- Carries the black visor and two lit eyes of a kiosk robot's head, and comes off forwards for repair.
- Datum: middle of the head's lower front edge; x across, y up, z forward.
- Visor: glued on, its back at z −3; outline 288 x 103, flanks R230, shoulders R60, crown R900. It is cut off below at y 0.9, and so is this part, to clear the kiosk's rim, which rises to y 0.7 just in front.
- Rear cover: white, with a 3 mm wall that continues this outline behind the visor and closes in toward the back, by 9 degrees at each flank and 1.5 at the crown. Its crown has a notch, open to the front, which this part must close; it is 90.4 mm wide beside the collar's axis and widens forwards by 1.5 degrees a side.
- Camera collar: 76 diameter, vertical, through the crown, with the middle of its top at y 113, z −44; the head leans back 10 degrees.
- Eyes: centres at x ±58, y 51. Light rings of 68 diameter pass through from behind; their 73 mm flanges are glued on at z −6.
- Eye boards: front at z −15, each held by two 2.9 mm tapping screws, 41 mm either side of its eye.
- Two M3 screws come from behind through the cover, x ±114, y 16, seat at z −18.
- 200 a year, indoors.

Everything in the face hangs on this piece, and all its seats lie parallel to the front. That suits a moulding that opens front to back. ABS bonds well to the acrylic visor and rings, and matches the white cover.

The body is a 3 mm plate, from z −3 to −6. Its flanks and shoulders start 3.2 mm inside the visor's outline and close in toward the back as the cover's wall does, so it nests in that wall with 0.2 mm of play, and the visor hides the joint.

The eye holes are 68.5 mm. Beside them stand four drafted bosses, 9 mm high, which reach the boards at z −15 and clear the rings' flanges by 1.3 mm. Two longer bosses, 12 mm high and 8 mm across, take M3 heat-set inserts. Threads cut in plastic would wear out as the face is taken off for repairs.

At the top a tongue about 90 mm wide and up to 4.5 mm thick runs back on both sides of the collar and fills the cover's notch. A hollow there follows the collar at 0.4 mm. The plate's upper edge curves down to y 98.54 at the tongue's ends, and the tongue's underside meets the plate's back at y 98.4, so the two are joined over the tongue's whole width. With a tongue 0.3 mm thinner, the underside would stand up to 0.16 mm clear of that edge over the last 3 mm at each end, a slit too thin for the mould's steel.

The model, in CadQuery:

```python
"""Head front. It carries the visor and the eyes, and nests in the rear cover's rim."""

import math
import cadquery as cq

FASCIA_D = 47.5
FOOT_Y, FOOT_Z = -365, 315  # lower front edge of the kiosk's fascia, from the cabinet's middle and the floor; the head stands at the top of the fascia's sloping desk
PANEL_LEAN, PANEL_L = 15, 839
DESK_LEAN, DESK_L = 45, 440
RIM_NOSE = 4
HEAD_LEAN, HEAD_W, HEAD_H, HEAD_D, HEAD_WALL = 10, 288, 103, 92, 3
HEAD_TAPER, HEAD_DRAFT = 9, 1.5  # its flanks, and its crown and foot, close in toward the back
HEAD_SIDE_R, HEAD_WAIST, HEAD_SHOULDER_R, HEAD_CROWN_R = 230, -8, 60, 900
LOBE_L, LOBE_T, LOBE_R = 95, 33, 30  # the rear cover runs on down the back of the desk
VISOR_T, VISOR_FOOT = 3, 0.9  # the visor's lower edge clears the fascia's rounded rim
EYE_X = 58
EYE_Y = 51
EYE_D = 68
EYE_FLANGE_T = 2
BAFFLE_H = 7
EYE_SCREW_X = 41
TONGUE_X, TONGUE_T = 45, 4.6  # the head front fills the crown ahead of the collar; thick enough to meet the plate's curved edge at both ends
FRONT_SCREW_X, FRONT_SCREW_Y, FRONT_BOSS_H = 114, 16, 12
PAN_Y, PAN_Z = 229, 1537  # middle of the collar's top, from the cabinet's middle and the floor
NECK_FOOT_D = 76
SHELF_Z = -25
INSERT_HOLE = 3.8
DRAFT, SEAM = 1, 0.2
BOSS_D = 8


def sin(angle):
    return math.sin(math.radians(angle))


def cos(angle):
    return math.cos(math.radians(angle))


def tan(angle):
    return math.tan(math.radians(angle))


def at(frame, x=0, y=0, z=0):
    return (frame * cq.Location((x, y, z))).toTuple()[0]


BOTH = (-1, 1)
PANEL = cq.Location((0, FOOT_Y, FOOT_Z), (90 - PANEL_LEAN, 0, 0))
KNEE_ANGLE = DESK_LEAN - PANEL_LEAN
KNEE = cq.Location((0, PANEL_L, 0), (-KNEE_ANGLE, 0, 0))
DESK = PANEL * KNEE
HEAD = cq.Location(at(DESK, 0, DESK_L, -RIM_NOSE), (90 - HEAD_LEAN, 0, 0))
PAN = cq.Location((0, PAN_Y, PAN_Z))
DESK_IN_HEAD = HEAD.inverse * DESK
PAN_IN_HEAD = HEAD.inverse * PAN
HEAD_FRONT = -VISOR_T - HEAD_WALL  # inside of the head's front wall
EYE_BOARD_Z = HEAD_FRONT - EYE_FLANGE_T - BAFFLE_H
EYE_SCREWS = [(s * EYE_X + k * EYE_SCREW_X, EYE_Y) for s in BOTH for k in BOTH]
FRONT_SEATS = [(s * FRONT_SCREW_X, FRONT_SCREW_Y, HEAD_FRONT - FRONT_BOSS_H) for s in BOTH]


def boss(d, long, hole):
    """From its free end at z = 0 upward, with draft; the hole has its size 3 mm up."""
    body = cq.Solid.makeCone(d / 2, d / 2 + long * tan(DRAFT), long)
    bore = cq.Solid.makeCone(hole / 2 + 3 * tan(DRAFT), hole / 2 + (3 - long) * tan(DRAFT), long)
    return cq.Workplane(obj=body).cut(cq.Workplane(obj=bore))


def on_circle(centre, r, angle):
    return centre[0] + r * cos(angle), centre[1] + r * sin(angle)


def head_outline(inset, foot, z, corner=0):
    """The head's section at z: two flanks and a crown, joined by round shoulders, from the height foot up."""
    half, top = HEAD_W / 2 + (z + VISOR_T) * tan(HEAD_TAPER), HEAD_H + (z + VISOR_T) * tan(HEAD_DRAFT)
    side, crown = (half - HEAD_SIDE_R, HEAD_WAIST), (0, top - HEAD_CROWN_R)
    side_r, crown_r, shoulder_r = HEAD_SIDE_R - inset, HEAD_CROWN_R - inset, HEAD_SHOULDER_R - inset

    # the shoulder's centre, from the triangle it makes with those of the flank and the crown
    a, b = HEAD_SIDE_R - HEAD_SHOULDER_R, HEAD_CROWN_R - HEAD_SHOULDER_R
    dx, dy = side[0] - crown[0], side[1] - crown[1]
    d = math.hypot(dx, dy)
    crown_angle = math.degrees(math.atan2(dy, dx) - math.acos((b**2 + d**2 - a**2) / (2 * b * d)))
    shoulder = on_circle(crown, b, crown_angle)
    side_angle = math.degrees(math.atan2(shoulder[1] - side[1], shoulder[0] - side[0]))
    foot_angle = math.degrees(math.asin(max(foot - HEAD_WAIST, 0) / side_r))

    right = [
        on_circle(side, side_r, foot_angle),
        on_circle(side, side_r, (foot_angle + side_angle) / 2),
        on_circle(side, side_r, side_angle),
        on_circle(shoulder, shoulder_r, (side_angle + crown_angle) / 2),
        on_circle(crown, crown_r, crown_angle),
    ]
    left = [(-x, y) for x, y in right]
    outline = (
        cq.Workplane("XY", origin=(0, 0, z))
        .moveTo(*right[0])
        .threePointArc(right[1], right[2])
        .threePointArc(right[3], right[4])
        .threePointArc((0, top - inset), left[4])
        .threePointArc(left[3], left[2])
        .threePointArc(left[1], left[0])
    )
    if corner:
        x = half - inset
        outline = (
            outline.lineTo(-x, foot + corner)
            .tangentArcPoint((corner - x, foot), relative=False)
            .lineTo(x - corner, foot)
            .tangentArcPoint((x, foot + corner), relative=False)
        )
    return outline.close().val()


def head_form():
    """The head's solid form, run on through the desk."""
    foot_y, foot_z = at(DESK_IN_HEAD, 0, DESK_L - LOBE_L, -FASCIA_D)[1:]
    sections = [head_outline(0, foot_y + (foot_z - z) * tan(HEAD_DRAFT), z, LOBE_R) for z in (LOBE_T, -HEAD_D - 10)]
    return cq.Workplane(obj=cq.Solid.makeLoft(sections, True))


# the tongue fills the notch in the crown up to the collar
long = NECK_FOOT_D / 2 + 10
wide = TONGUE_X + long * tan(HEAD_DRAFT)
pan_plane = cq.Plane(PAN_IN_HEAD)
collar = cq.Workplane(pan_plane).circle(NECK_FOOT_D / 2 + 2 * SEAM).extrude(SHELF_Z - 5)
under = HEAD_H - TONGUE_T
tongue_room = (
    cq.Workplane("YZ")
    .polyline([
        (under - (HEAD_FRONT + HEAD_WALL - HEAD_FRONT) * tan(DRAFT), -VISOR_T),
        (2 * HEAD_H, -VISOR_T),
        (2 * HEAD_H, -HEAD_D),
        (under + (HEAD_D + HEAD_FRONT) * tan(DRAFT), -HEAD_D),
    ])
    .close()
    .extrude(HEAD_W, both=True)
)
tongue = (
    cq.Workplane(pan_plane)
    .polyline([(-wide, -SEAM - long), (wide, -SEAM - long), (TONGUE_X, -SEAM), (-TONGUE_X, -SEAM)])
    .close()
    .extrude(SHELF_Z - 5)
    .cut(collar)
    .intersect(head_form())
    .intersect(tongue_room)
)

plate = cq.Solid.makeLoft(
    [head_outline(HEAD_WALL + SEAM, VISOR_FOOT - (z + VISOR_T) * tan(HEAD_DRAFT), z) for z in (-VISOR_T, HEAD_FRONT)],
    True,
)
eyes = (
    cq.Workplane("XY", origin=(0, 0, HEAD_FRONT))
    .pushPoints([(s * EYE_X, EYE_Y) for s in BOTH])
    .circle(EYE_D / 2 + 0.25)
    .extrude(HEAD_WALL)
)
front = cq.Workplane(obj=plate).union(tongue).cut(eyes)
for x, y in EYE_SCREWS:
    front = front.union(boss(6, HEAD_FRONT - EYE_BOARD_Z, 2.3).translate((x, y, EYE_BOARD_Z)))  # for 2.9 tapping screws
for seat in FRONT_SEATS:
    front = front.union(boss(BOSS_D, FRONT_BOSS_H, INSERT_HOLE).translate(seat))

result = front
```
